On the rear axle, one suspension link and one damper share a fork made of two upright plates. This is the outer plate; 200 a year.

Coordinates run ahead and up from the axle's centre line. In this plate's plane the steel housing is 60 mm deep and 61 mm high, with 20 mm corner radii and a 4 mm wall. The link's M12 bolt passes at 110 ahead, 40 up; the damper's at 68 ahead, 36 up. Both eyes are 38 mm across and sit inboard of the plate. Outboard, the round spring cup on top of the housing leaves 2 mm to the plate's upper rear corner, and the lower link's bracket stands 5 mm from the plate at the housing's lower front corner. The housing is welded from two halves, and the seam runs along its front at the axle's height, under this plate.

Full braking puts 6 kN through the link, nearly level, and the damper adds up to 2.5 kN, leaning back 41 degrees from vertical. The two plates share both loads equally. The joint sees water, grit and constant reversals, so spread the load well over the housing's thin wall.

The link's half share, 3 kN, acts 40 mm above the axle's centre and tries to peel the plate off the housing. I therefore let the plate reach round both front corners, above and below, so that its weld is long and takes the moment as a couple.

Just ahead of the housing the plate is about 76 mm high. In 4 mm S235 the link's 120 N m and the damper's 64 N m together give 48 MPa of bending there, plus 13 MPa of direct load. That is low, as a welded joint under reversing load should be.

Both bolt holes are 12.5 mm. The edge runs 17 mm round the link's hole and 22 mm round the damper's, joined by straight tangents. The link presses on its hole with 3,000 / (12 × 4) = 62 MPa.

The plate is flat, so one laser cut makes the outline, both holes and the recess for the housing. The recess has no relief for the housing's seam, so the bead must be ground flush there before the plate is welded on.

The model, in FreeCAD:

```python
"""Rear link cheek."""

import math
import FreeCAD as App
import Part
from FreeCAD import Vector

EXTRA_RUNNER_X = 212
PLATE = 4
SLEEVE_W = 40
PIVOT_HOLE = 12.5
FORK_W = SLEEVE_W + 0.6  # room for paint and weld pull; the bolt draws the cheeks onto the sleeve
FORK_CHEEKS = (-FORK_W / 2 - PLATE, FORK_W / 2)
UPPER_EYE = (110, 40)
DAMPER_EYE = (68, 36)
AXLE_W = 60
AXLE_CORNER = 20
DIFF_X = 106
BANJO_R = 95
BANJO_BLEND = 80


def holes(d, spots, z0, z1):
    return [Part.makeCylinder(d / 2, z1 - z0, Vector(x, y, z0)) for x, y in spots]


def block(xs, ys, zs, corner):
    """A pad or a pocket between limits, with its upright edges rounded."""
    height = zs[1] - zs[0]
    box = Part.makeBox(xs[1] - xs[0], ys[1] - ys[0], height, Vector(xs[0], ys[0], zs[0]))
    upright = [e for e in box.Edges if e.BoundBox.ZLength > height / 2]
    return box.makeFillet(corner, upright)


def both(half):
    return -half, half


def polar(r, degrees):
    return Vector(r * math.cos(math.radians(degrees)), r * math.sin(math.radians(degrees)), 0)


def belt(circles):
    """The outline stretched round circles (x, y, radius), which are listed anticlockwise."""
    runs = []
    for (x0, y0, r0), (x1, y1, r1) in zip(circles, circles[1:] + circles[:1]):
        normal = math.degrees(math.atan2(y1 - y0, x1 - x0) - math.acos((r0 - r1) / math.hypot(x1 - x0, y1 - y0)))
        runs.append((Vector(x0, y0, 0) + polar(r0, normal), Vector(x1, y1, 0) + polar(r1, normal), normal))
    edges = []
    for (a, b, start), (c, _, end), (x, y, r) in zip(runs, runs[1:] + runs[:1], circles[1:] + circles[:1]):
        middle = Vector(x, y, 0) + polar(r, start + (end - start) % 360 / 2)
        edges.append(Part.LineSegment(a, b).toShape())
        edges.append(Part.Arc(b, middle, c).toShape())
    return Part.Face(Part.Wire(edges))


def cheek(circles, eyes):
    """A bracket plate drawn with x ahead and y up from the axle's centre."""
    plate = belt(circles).extrude(Vector(0, 0, PLATE))
    return plate.cut(holes(PIVOT_HOLE, eyes, 0, PLATE))


CHEEK_R = 17
x = EXTRA_RUNNER_X + FORK_CHEEKS[1]
reach = 26

run = math.sqrt((BANJO_R + BANJO_BLEND) ** 2 - (AXLE_W / 2 + BANJO_BLEND) ** 2)
high = AXLE_W / 2 + BANJO_BLEND - math.sqrt(BANJO_BLEND ** 2 - (DIFF_X + run - x) ** 2)
plate = cheek([(reach, -high - 2, 5), (*UPPER_EYE, CHEEK_R), (*DAMPER_EYE, CHEEK_R + 5), (reach, high + 2, 5)], [DAMPER_EYE, UPPER_EYE])
plate = plate.cut(block(both(AXLE_W / 2), both(high), (0, PLATE), AXLE_CORNER))

result = plate
Part.show(result)
```
